The base of a benchtop centrifuge ties all its parts together, up to 15 kg. Millimetres: x from the centre, y rearward, z from the bench.

- Floor, underside z 12, fixings x/y:
  - feet M5 ±107/32, ±107/290
  - guard M5 ±91.2/83.8, ±91.2/266.2
  - motor isolators M4 0/231, ±48.5/147
  - lock M4 −55/39, 28/39
  - main board M3 −132.5 and −71.5/119.5 and 230.5
  - brake resistor M3 89.3/155.2, 110.7/194.9
  - earth studs M4 124/235, 45/230, 60/112
  - cable clips M4 −131/85, −35/266
- Case sides: M4 at x ±143.5, y 72 and 284, z 27.
- Rear face y 311.5, x/z: hinge M5 ±64/146, ±64/186; power supply M4 −103 and 47/50 and 100; C14 cut-out 27.5 × 47.5 at 115/62.
- Deck, underside z 205: M4 ±100/298.
- A pulled lid lifts the lock with 107 N.
- Air enters under the motor, at 0/175.
- Hands grip the rear edges.
- 3,000 a year.

The lock and the hinge pull on this part at opposite ends, so floor and rear plate are one sheet with no joint between them. It is laser cut and bent from 2 mm galvanised DX51D, which at 3,000 a year needs no press tool. Inside radii are 2 mm, one thickness.

The floor's sides turn up to z 38. These flanges stiffen it and bring the case screws out to x ±143.5. The rear plate's top folds forward by 24 mm to carry the deck. Its sides fold in by 10.5 mm, so a hand gripping the rear meets a bend and not a cut edge.

An M5 thread would get only 2 / 0.8 = 2.5 turns in this sheet. Holes of 6.4 and 5.4 mm therefore take pressed-in M5 and M4 nuts for feet, hinge, case sides, deck and cable clips.

Twelve slots of 4 × 36 mm under the motor admit the air through about 12 × 140 = 1,700 mm², with 6 mm of steel left between them.

CAD program (build123d, mm):

```python
"""Chassis."""

from build123d import *

CUT, KEEP = Mode.SUBTRACT, Mode.INTERSECT
SIDES = (-1, 1)
FAR = 400  # beyond every piece
WALL = 3
HALF = 148
REAR_Y = 315
SIDE_SCREW_Y = (72, 284)
SIDE_SCREW_Z = 27
FEET = [(s * 107, y) for s in SIDES for y in (32, 290)]
SHEET, PLATE, FLOOR_Z, FLANGE_X, FLANGE_TOP = 2, 3, 12, 143.5, 38
FLOOR_TOP, BACK_Y = FLOOR_Z + SHEET, REAR_Y - WALL - 0.5
RETURN_W = 10.5  # the rear plate's sides are folded in, so a hand meets no cut edge there
DECK_Z = 208
UNDER_DECK = DECK_Z - WALL
DECK_FRONT, DECK_REAR, LEDGES = ([(s * x, y) for s in SIDES] for x, y in ((38, 39), (100, 298), (108, 30)))
SUPPLY_AT = (-28, 75)
INLET_AT = (115, 62)
BRAKE_AT = (100, 175)
SUPPLY_HOLES = [(s * 75, t * 25) for s in SIDES for t in SIDES]
BRAKE_HOLES = [(BRAKE_AT[0] + s * 10.7, BRAKE_AT[1] + s * 19.85) for s in SIDES]
MAIN_AT = (-102, 175)
MAIN_POSTS = [(s * 30.5, t * 55.5) for s in SIDES for t in SIDES]
AXIS_Y = 175
LEG_BOLT_R = 129
LEGS = [Pos(0, AXIS_Y) * Rot(Z=45 + 90 * k) for k in range(4)]
MOUNT_H = 20
MOTOR_Z = FLOOR_TOP + MOUNT_H + PLATE
MOUNTS, MOTOR_BOLTS, COVER_BOLTS = ([(p.position.X, p.position.Y) for p in PolarLocations(*a)] for a in ((56, 3, 90), (28, 4, 45), (28, 3, 90)))
LID_Z = 217
LID_T = 2
HINGE_BOLTS = [(s * 64, z) for z in (146, 186) for s in SIDES]
LOCK_Y = 54
LOCK_FEET = [(-55, 39), (28, 39)]
EARTHS = {"mains": (Plane((124, 235, FLOOR_TOP), (0, 1, 0), (0, 0, 1)), SHEET), "supply": (Plane((45, 230, FLOOR_TOP), (0, 1, 0), (0, 0, 1)), SHEET),
          "floor": (Plane((60, 112, FLOOR_TOP), (-1, 0, 0), (0, 0, 1)), SHEET), "drive": (Plane((0, 104, MOTOR_Z), (1, 0, 0), (0, 0, 1)), PLATE),
          "lid": (Plane((0, 298, LID_Z), (0, 1, 0), (0, 0, -1)), LID_T), "hinge": (Plane((25, BACK_Y + PLATE, 172), (0, 0, 1), (0, 1, 0)), PLATE)}
CABLE_CLIPS = {"panel": Plane((-120, 85, FLOOR_TOP), (-1, 0, 0), (0, 0, 1)), "power": Plane((-35, 255, FLOOR_TOP), (0, 1, 0), (0, 0, 1)),
               "lock": Plane((-66, LOCK_Y, 70), (1, 0, 0), (0, -1, 0))}
CLIP_BOLT = (11, 0)


def folded(plane, points, t, start, end):
    """Sheet along a middle line, bent to an inside radius of one thickness, from start to end along the plane's normal."""
    with BuildPart() as sheet:
        with BuildSketch(plane.offset(start)):
            with BuildLine():
                FilletPolyline(*points, radius=1.5 * t)
            trace(line_width=t)
        extrude(amount=end - start, dir=plane.z_dir)
    return sheet.part


def bore(plane, points, d, depth):
    """Holes that reach depth to both sides of a plane, to be cut from a piece."""
    with BuildPart() as holes:
        with Locations(*[plane * Pos(p) for p in points]):
            Cylinder(d / 2, 2 * depth)
    return holes.part


def stud_holes(*names):
    return [bore(EARTHS[name][0], [(0, 0)], 4, EARTHS[name][1]) for name in names]


def level(z):
    return Plane.XY.offset(z)


def upright(y):
    """The plane x, z at y; its normal points to the front."""
    return Plane.XZ.offset(-y)


def make_chassis():
    floor, back, side, edge = FLOOR_Z + SHEET / 2, BACK_Y - SHEET / 2, FLANGE_X - SHEET / 2, FLANGE_X - 2 * SHEET - 0.5
    half = [(edge, 0), (edge, UNDER_DECK - 6), (112, UNDER_DECK - 6), (112, DECK_Z)]
    with BuildPart() as chassis:
        add(folded(Plane.YZ, [(5, floor), (back, floor), (back, UNDER_DECK - SHEET / 2), (back - 23, UNDER_DECK - SHEET / 2)], SHEET, -HALF, HALF))
        with BuildSketch(Plane.XZ):
            Polygon(*half, *[(-x, z) for x, z in half[::-1]], align=None)
        extrude(amount=-FAR, mode=KEEP)
        fillet(chassis.edges().filter_by(Axis.Z).group_by(Axis.Y)[0], 9)
        add(folded(Plane.XZ, [(-side, FLANGE_TOP), (-side, floor), (side, floor), (side, FLANGE_TOP)], SHEET, -300, -62))
        add(folded(Plane.XY, [(-side, BACK_Y - RETURN_W), (-side, back), (side, back), (side, BACK_Y - RETURN_W)], SHEET, 20, UNDER_DECK - 6))
        for points, d in ((FEET, 6.4), (LEG_BOLTS, 5.5), ([(x, y + AXIS_Y) for x, y in MOUNTS], 4.5), (LOCK_FEET, 4.5), (BRAKE_HOLES, 4.2),
                          ([Vector(MAIN_AT) + p for p in MAIN_POSTS], 4.2)):
            add(bore(level(FLOOR_Z), points, d, SHEET), mode=CUT)
        add(bore(level(UNDER_DECK), DECK_REAR, 5.4, SHEET), mode=CUT)
        add(bore(Plane.YZ, [(y, SIDE_SCREW_Z) for y in SIDE_SCREW_Y], 5.4, HALF), mode=CUT)
        add(bore(upright(BACK_Y), HINGE_BOLTS, 6.4, SHEET), mode=CUT)
        add(bore(SUPPLY, SUPPLY_HOLES, 4.5, SHEET), mode=CUT)
        add(stud_holes("mains", "supply", "floor") + [bore(CABLE_CLIPS[name], [CLIP_BOLT], 5.4, SHEET) for name in ("panel", "power")], mode=CUT)
        with BuildSketch(INLET):
            RectangleRounded(27.5, 47.5, 2)  # cut-out of the IEC 60320 C14 inlet
        extrude(amount=-SHEET, mode=CUT)
        with BuildSketch(level(FLOOR_Z)):  # air inlet under the motor
            with Locations((0, AXIS_Y - 5)), GridLocations(10, 42, 6, 2):
                SlotOverall(36, 4, rotation=90)
        extrude(amount=SHEET, mode=CUT)
    return chassis.part


LEG_BOLTS = [((p := (leg * Pos(LEG_BOLT_R, 0)).position).X, p.Y) for leg in LEGS]
SUPPLY = Plane((SUPPLY_AT[0], BACK_Y - SHEET, SUPPLY_AT[1]), (1, 0, 0), (0, -1, 0))
INLET = Plane((INLET_AT[0], BACK_Y, INLET_AT[1]), (-1, 0, 0), (0, 1, 0))

result = make_chassis()
```
